A travelling saw carriage has a sheet-metal box over its motor and electronics. This part closes the box's front and the underside of its overhang. Datum: the top front edge of the motor plate; "forward" is towards the beam's front.

- Side plates: inner faces 313 mm apart. Their edge rises from the datum to 135 mm, slopes to 38 mm forward at 185 mm, then runs level to 188 mm forward.
- The box's lid comes down there as a 2 mm wall, its rear face 186 mm forward.
- A fixed beam cover passes in front: its edge is 8 mm forward and 102 mm high.
- The box travels at up to 0.92 m/s and brakes with 17 m/s². It carries nothing here.
- Fine wood dust must stay out.
- 60 a year.

Three flat faces meet along the side plates' edge. I fold them from one sheet with two bends, so there are no cross seams between them to weld or to let dust in. DC01 bends cleanly to a 2 mm inside radius, and 2 mm is thick enough to weld to the sides and to resist drumming.

The sheet is 313 mm wide and lies inside the outline, with its outer face flush with the side plates' edges. So nothing stands out towards the fixed cover: 8 mm remain behind the cover's edge, 135 + 8 x 50 / 38 - 102 = 43.5 mm straight above it, where the sheet slopes, and 185 - 102 = 83 mm between the cover and the level run.

The lower end stands on the motor plate. The front end stops 186 mm forward and butts against the lid's wall. Left bare, each of these joints lets fine dust in along 313 mm. So I have the front end welded to the lid's wall along its whole length before coating, and the lower end set in a bead of neutral-cure silicone, which is laid on the motor plate just before the box is lowered onto it. Whoever lifts the box off cuts the bead and lays a new one. This seals the front only: the box's back has open air slots for the motor. The blank is cut by laser and powder-coated with the finished box.

The model, in FreeCAD:

```python
"""Box front."""

import FreeCAD as App
import Part
from FreeCAD import Vector

SHEET = 2  # all covers
DECK_L = 313
BOX_OUTLINE = ((0, -23), (0, 135), (-38, 185), (-188, 185), (-188, 380), (132, 380), (194, 320), (194, -23))


def corners(sheet, points):
    """Edges along the width whose middles are at the points."""
    return [e for e in sheet.Edges if any(e.CenterOfMass.distanceToPoint(point) < 0.001 for point in points)]


def folded(points, thickness, radius, width):
    """Sheet that follows the points (y, z) and lies to their left, with that inside bend radius, centred on x = 0."""
    face = [Vector(0, y, z) for y, z in points]
    ways = [(b - a).normalize() for a, b in zip(face, face[1:])]
    lefts = [Vector(0, -way.z, way.y) for way in ways]
    back = [point + (a + b) * (thickness / (1 + a.dot(b))) for point, a, b in zip(face, lefts[:1] + lefts, lefts + lefts[-1:])]
    section = Part.Face(Part.makePolygon(face + back[::-1] + face[:1]))
    section.translate(Vector(-width / 2, 0, 0))
    sheet = section.extrude(Vector(width, 0, 0))
    outsides, insides = [], []
    for near, far, a, b in zip(face[1:], back[1:], ways, ways[1:]):
        outside, inside = (near, far) if a.cross(b).x > 0 else (far, near)
        outsides.append(outside)
        insides.append(inside)
    sheet = sheet.makeFillet(radius + thickness, corners(sheet, outsides))
    return sheet.makeFillet(radius, corners(sheet, insides))


# front end welded to the lid's wall all along, lower end set in silicone
front = folded([(BOX_OUTLINE[3][0] + SHEET, BOX_OUTLINE[3][1]), BOX_OUTLINE[2], BOX_OUTLINE[1], (0, 0)], SHEET, SHEET, DECK_L)

result = front
Part.show(result)
```
